Bottom and back of a 10 kg high-voltage bench instrument, earthed; 500 a year. Millimetres from case centre, front and bench: x right, y back, z up.

Underside z 9. A steel skirt surrounds it: inside x ±178.5, y 6.5, corners R12, top z 58.

Floor, M4: feet (±167, 18/296); frame (±170, 140/260), lifting 100 N each; cover posts (±130, 16). Standoffs Ø7.1: (±142, 32/180), (-46, 32), (62, 32), (-22, 180), (±147, 199/303), (39, 199/303).

The back's outer face starts at y 316.1, z 9 and leans forward 0.5°. From behind, u right, v up from z 9: cover screws M4 (±165, 70/190); cover ribs rest at (±130, 206); fan (8, 150), bore 76.4, M4 on 71.5 square; inlet 27.5 × 47.5 (110, 150), M3 at ±20 sideways; jack Ø9.5 (-120, 150); earth M4 (65, 170); switch M3 (-106.4, 201.7), (-128.6, 191.4). Above the skirt, cover corners are R2 inside.

Floor and back both carry earthed parts, so I make them one piece of 1.5 mm DC01, laser cut and bent once at 1.5 mm inside radius. There is then no joint in the earth path between them. The bend follows the cover's 0.5° lean, so the cover's back lies flat.

Lifted at four times its weight, a plain sheet spanning 340 mm would see 400 × 340 / 8 / 116 = 147 MPa, about where mild steel yields. The upright back stiffens one edge, and the skirt, welded on, the other three.

The outline leaves 0.1 mm to the skirt for welding. Above the skirt the panel steps in 2 mm a side to clear the cover's R2 corners. Two 8 mm notches take the ribs. The fan opening is cut as 3.5 mm slots, which stop a finger. Holes for the cover posts' screws are 6 mm, to take up moulding tolerance. Outline and large openings are brushed; round holes stay sharp for clinched nuts and studs.

CAD program (CadQuery, mm):

```python
"""Floor."""

from math import radians, tan
import cadquery as cq

WIDE = 370
DEEP = 320
WALL = 4
INNER_R = WALL / 2  # where the walls meet inside
DRAFT = 0.5  # the upright walls lean in
LEAN = tan(radians(DRAFT))
RIM_Z = 20
BOSSES = [(-130, 16), (130, 16)]
REST_Z = 215
REST_NOTCH = 8
RESTS = (-130, 130)
GRIP_X = 183
POCKET_DEEP = 23
SHEET = 1.5
BEND_R = 1.5
INSET = 5
FOOT_H = 9
BREAK = 0.25  # of the cut edges that a hand meets
FLOOR_Z = FOOT_H + SHEET
SKIRT_X, SKIRT_Z = WIDE / 2 - INSET, 58
SKIRT_R = 8 * SHEET  # inside the front corners, the least that the rolls give
FEET = [(x, y) for x in (-167, 167) for y in (18, 296)]
REAR = cq.Plane(origin=(0, DEEP - WALL + (RIM_Z - FOOT_H) * LEAN, FOOT_H), xDir=(-1, 0, 0), normal=(0, 1, LEAN))
REAR_H, INLET, FAN, JACK, EARTH = 209, (110, 150), (8, 150), (-120, 150), (65, 170)
REAR_SCREWS = [(x, y) for x in (-165, 165) for y in (70, 190)]
INLET_CUT = (27.5, 47.5)
INLET_HOLES = [(-20, 0), (20, 0)]
SWITCH_HOLES = [(-11.1, 5.15), (11.1, -5.15)]
LEVER_REST = (12.5, 9.5)
FAN_BORE = 76.4
FAN_PITCH = 71.5
FAN_HOLES = [(FAN[0] + i * FAN_PITCH / 2, FAN[1] + j * FAN_PITCH / 2) for i in (-1, 1) for j in (-1, 1)]
FRAME_X = GRIP_X - POCKET_DEEP
FRAME_Y = 200
FRAME_SCREWS = [(i * (FRAME_X + 10), FRAME_Y + j * 60) for i in (-1, 1) for j in (-1, 1)]
M3_FREE = 3.4
M4_FREE = 4.5
M4_CLINCH = 5.4
M4_STANDOFF = 7.1
M3_STUD = 3
M4_STUD = 4
M4_LOOSE = 6
PULSE = (-150, 24)
PULSE_POSTS, PULSE_SCREW, PULSE_BOND = [(8, 8), (292, 8), (8, 156), (128, 156), (292, 156)], (104, 8), (212, 8)  # the last screw earths the board
PULSE_HOLES = [*PULSE_POSTS, PULSE_SCREW, PULSE_BOND]
BANK = (0, 251)
BANK_HOLES = [(x, y) for x in (-147, 39, 147) for y in (-52, 52)]


def spots(origin, points):
    """A place for each point of a board."""
    return [(origin[0] + x, origin[1] + y) for x, y in points]


HV_STANDOFFS = spots(PULSE, PULSE_HOLES) + spots(BANK, BANK_HOLES)
# the switch is seen from inside, so its x runs the other way
SWITCH_STUDS = [(-RESTS[1] + LEVER_REST[0] - x, REST_Z - FOOT_H - LEVER_REST[1] + y) for x, y in SWITCH_HOLES]
brushed = True


def rounded(points, width, height, radius):
    """Cutter for rectangles with round corners, centred on points of the rear."""
    sketch = cq.Sketch().push(points).rect(width, height).reset().vertices().fillet(radius).reset()
    return cq.Workplane(REAR).placeSketch(sketch).extrude(-SHEET)


front, half = INSET + SHEET + 0.1, SKIRT_X - SHEET - 0.1
heel, top, inner = (REAR.toWorldCoords(p) for p in ((0, 0, 0), (0, REAR_H, 0), (0, REAR_H, -SHEET)))
knee = (inner.y + (inner.z - FLOOR_Z) * LEAN, FLOOR_Z)

floor = (
    cq.Workplane("YZ", origin=(-half, 0, 0))
    .polyline([(front, FOOT_H), (heel.y, heel.z), (top.y, top.z), (inner.y, inner.z), knee, (front, FLOOR_Z)])
    .close()
    .extrude(2 * half)
    .edges(cq.selectors.NearestToPointSelector((0, heel.y, heel.z)))
    .fillet(BEND_R + SHEET)
    .edges(cq.selectors.NearestToPointSelector((0, *knee)))
    .fillet(BEND_R)
)
floor = floor.edges().filter(lambda e: abs(e.Length() - SHEET) < 0.01).fillet(SKIRT_R)

floor = floor.copyWorkplane(cq.Workplane("XY", origin=(0, 0, FLOOR_Z)))
for points, d in ((FEET, M4_CLINCH), (HV_STANDOFFS, M4_STANDOFF), (FRAME_SCREWS, M4_FREE), (BOSSES, M4_LOOSE)):
    floor = floor.pushPoints(points).hole(d, SHEET)

floor = floor.copyWorkplane(cq.Workplane(REAR))
for points, d in (
    (REAR_SCREWS, M4_CLINCH),
    (FAN_HOLES, M4_FREE),
    ([JACK], 9.7),
    ([EARTH], M4_STUD),
    (spots(INLET, INLET_HOLES), M3_FREE),
    (SWITCH_STUDS, M3_STUD),
):
    floor = floor.pushPoints(points).circle(d / 2).cutBlind(-SHEET)

for y in range(-30, 31, 6):  # finger guard
    length = round((FAN_BORE**2 - 4 * y**2) ** 0.5)
    floor = floor.pushPoints([(FAN[0], FAN[1] + y)]).slot2D(length, 3.5).cutBlind(-SHEET)

notches = [(x, REST_Z - FOOT_H + REST_NOTCH / 2) for x in RESTS]
# steps in above the skirt, clear of the cover's round corners
steps = [(s * half, SKIRT_Z - FOOT_H + REAR_H / 2) for s in (-1, 1)]
floor = (
    floor.cut(rounded([INLET], *INLET_CUT, 2))
    .cut(rounded(notches, REST_NOTCH, REST_NOTCH, 1))
    .cut(rounded(steps, 2 * INNER_R, REAR_H, 1))
)

if brushed:  # outline and openings; the round holes stay sharp, for what is clinched in them
    flats = floor.faces().sort(lambda f: f.Area())[-4:]
    floor = flats.edges().filter(lambda e: not e.IsClosed() and e.Length() < 2 * half - 1).chamfer(BREAK)

result = floor
```
